Turning this screw by a hand lever, 150 N at 59 mm, draws two shoes together with 4 kN to lock a dividing head's spindle, and a third of a turn back must push the lower shoe off; 1,000 are needed a year. It stands in a vertical 25 mm bore, 153 mm deep from the housing's top face. Measured down from that face, the upper shoe's top, with a 10.5 mm hole, lies at 78 mm, the lower shoe's M10 x 1.5 thread runs from 127 to 152 mm, and a fixed 5.3 mm dog at 16 mm reaches to 10 mm from the bore's centre; the lever's hub, with a 12 mm hexagon hole and an M10 nut above it, sits from 2 to 24 mm above the face, where coolant collects that mustn't reach the spindle.

The screw has to pull, push and keep coolant out. I turn it in one piece from C45 and mill the hexagon. In the M10 thread, 4 kN / 58 mm² gives 69 MPa, well within this steel.

Its 24.8 mm body presses on the upper shoe, while the thread draws the lower one up. Near the top, a groove holds an O-ring against the bore.

A second groove, 18 mm across and 7 mm wide, takes the dog. The screw can rise only 0.3 mm in it, so unscrewing pushes the lower shoe down. It can sink 1.3 mm, which lets it follow the upper shoe as it tightens and wears.

The thread starts 11 mm above the lower shoe's, so the shoes can close further with wear, and the tip ends 3 mm above the bore's floor. A hexagon 11.92 mm across flats drives from the hub, and an M10 end above takes the nut.

The model, in CadQuery:

```python
"""Clamp screw. Its shoulder on z = 0 presses the upper shoe down, while its thread draws the lower one up; undone, it pushes that one off."""

import math

import cadquery as cq

CENTRE = 125
ORING_GROOVE = 3.15
SHOE_D = 25
SHOE_LENGTH = 30
SHOE_GAP = 14
CLAMP_M = 10
CLAMP_STUB = 72
CLAMP_HEX = 12
CLAMP_NUT = 10
HEX_FLATS, HEX_CORNERS, HEX_LENGTH = CLAMP_HEX - 0.08, 13.2, 12
CLAMP_SEAL, SEAL_Z = (21, 2.5), 234  # O-ring that keeps coolant off the journal
RETAINER_Z = 224
NECK_D, NECK = 18, (-3, 4)  # its groove lets the clamp screw float, but rise only a little
HUB_HEIGHT = 22
HUB_Z = 253


def section(points):
    """Half section (radius, z) of a turned piece."""
    return cq.Workplane("XZ").polyline(points).close()


SCREW_Z = CENTRE + SHOE_GAP / 2 + SHOE_LENGTH
HEX_Z = HUB_Z - HUB_HEIGHT / 2 - SCREW_Z
NUT_Z = HEX_Z + HUB_HEIGHT
SCREW_TOP, SCREW_R = NUT_Z + 9, SHOE_D / 2 - 0.1

stub, top = CLAMP_M / 2, CLAMP_NUT / 2
screw = section([(0, -CLAMP_STUB), (stub - 1.2, -CLAMP_STUB), (stub, 1.2 - CLAMP_STUB), (stub, 0), (SCREW_R, 0), (SCREW_R, HEX_Z), (top - 1, HEX_Z),
                 (top - 1, NUT_Z - 1), (top, NUT_Z - 1), (top, SCREW_TOP - 1), (top - 1, SCREW_TOP), (0, SCREW_TOP)]).revolve(360, (0, 0, 0), (0, 1, 0))

hexagon = (
    cq.Workplane("XY", origin=(0, 0, HEX_Z))
    .polygon(6, HEX_FLATS / math.cos(math.pi / 6))
    .extrude(HEX_LENGTH)
    .intersect(cq.Workplane("XY", origin=(0, 0, HEX_Z)).circle(HEX_CORNERS / 2).extrude(HEX_LENGTH))
)
seal_groove = (
    cq.Workplane("XY", origin=(0, 0, SEAL_Z - SCREW_Z))
    .circle(SHOE_D / 2)
    .circle(CLAMP_SEAL[0] / 2)
    .extrude(ORING_GROOVE / 2, both=True)
)
neck = (
    cq.Workplane("XY", origin=(0, 0, RETAINER_Z + NECK[0] - SCREW_Z))
    .circle(SHOE_D / 2)
    .circle(NECK_D / 2)
    .extrude(NECK[1] - NECK[0])
)

result = screw.union(hexagon).cut(seal_groove).cut(neck)
```
